A thermal fuse only protects a hot plate if it is pressed against it for life. Design what presses it. Datum: the M3 tapped hole in a 6 mm boss on the plate's back; heights from the boss's face, positive away from the plate.
- Fuse: a cylinder 5 mm across and 22 mm long. Its axis runs across, 14 mm from the hole, at height −2.1, so its back stands 0.4 mm above the boss.
- It lies on a flat pad at height −4.6. A low fence stands 0.3 mm from it on the side toward the hole; nothing holds it on the far side.
- Free room: 20 mm from the hole past the fuse, and 7 mm above the boss, less the 2.4 mm screw head.

The plate normally runs near 200 °C, and the fuse opens at 240 °C. Two per cooker, 200,000 a year.

The 0.4 mm by which the fuse stands above its boss can do the pressing: a flat strip screwed to the boss is bent by just that much.

I stamp it from stainless spring steel 301, 0.4 mm thick and 10 mm wide, which keeps its spring at 200 °C. From the edge of the screw head to the fuse is about 11 mm, so the force is 3 × 193,000 × 0.053 × 0.4 / 11.2³ = 9 N, at a bending stress near 370 MPa, well within hard 301.

The far end turns 4.2 mm toward the plate, with an inside radius of 2.4 mm that follows the fuse. This lip closes the open side, so the fuse is caught between it and the fence, and it ends nearly 1 mm short of the pad once the strip is bent. The strip runs on 5 mm behind the centre of its 3.3 mm screw hole.

The part in FreeCAD (millimetres):

```python
"""Fuse clip. The origin is the centre of its screw hole, on the boss's face; +y points to the fuse
and +z toward the plate, so heights have the opposite sign to the brief's."""

import math

import FreeCAD as App
import Part
from FreeCAD import Vector

CLEAR_29 = 3.3
FUSE_D = 5
CLIP_ARM = 14
STRIP_T, CLIP_W, CLIP_TAIL, CLIP_LIP, CLIP_R = 0.4, 10, 5, 4.2, 2.4

reach = FUSE_D / 2 + CLIP_ARM
x0 = -CLIP_W / 2
bend = Vector(x0, reach - CLIP_R, CLIP_R)
mid = Vector(0, math.sqrt(0.5), -math.sqrt(0.5))

p1 = Vector(x0, -CLIP_TAIL, 0)
p2 = Vector(x0, -CLIP_TAIL, -STRIP_T)
p3 = Vector(x0, reach - CLIP_R, -STRIP_T)
p4 = Vector(x0, reach + STRIP_T, CLIP_R)
p5 = Vector(x0, reach + STRIP_T, CLIP_LIP)
p6 = Vector(x0, reach, CLIP_LIP)
p7 = Vector(x0, reach, CLIP_R)
p8 = Vector(x0, reach - CLIP_R, 0)

profile = Part.Wire([
    Part.LineSegment(p1, p2).toShape(),
    Part.LineSegment(p2, p3).toShape(),
    Part.Arc(p3, bend + mid * (CLIP_R + STRIP_T), p4).toShape(),
    Part.LineSegment(p4, p5).toShape(),
    Part.LineSegment(p5, p6).toShape(),
    Part.LineSegment(p6, p7).toShape(),
    Part.Arc(p7, bend + mid * CLIP_R, p8).toShape(),
    Part.LineSegment(p8, p1).toShape(),
])
clip = Part.Face(profile).extrude(Vector(CLIP_W, 0, 0))
clip = clip.cut(Part.makeCylinder(CLEAR_29 / 2, 3 * STRIP_T, Vector(0, 0, -2 * STRIP_T)))

result = clip
Part.show(result)
```
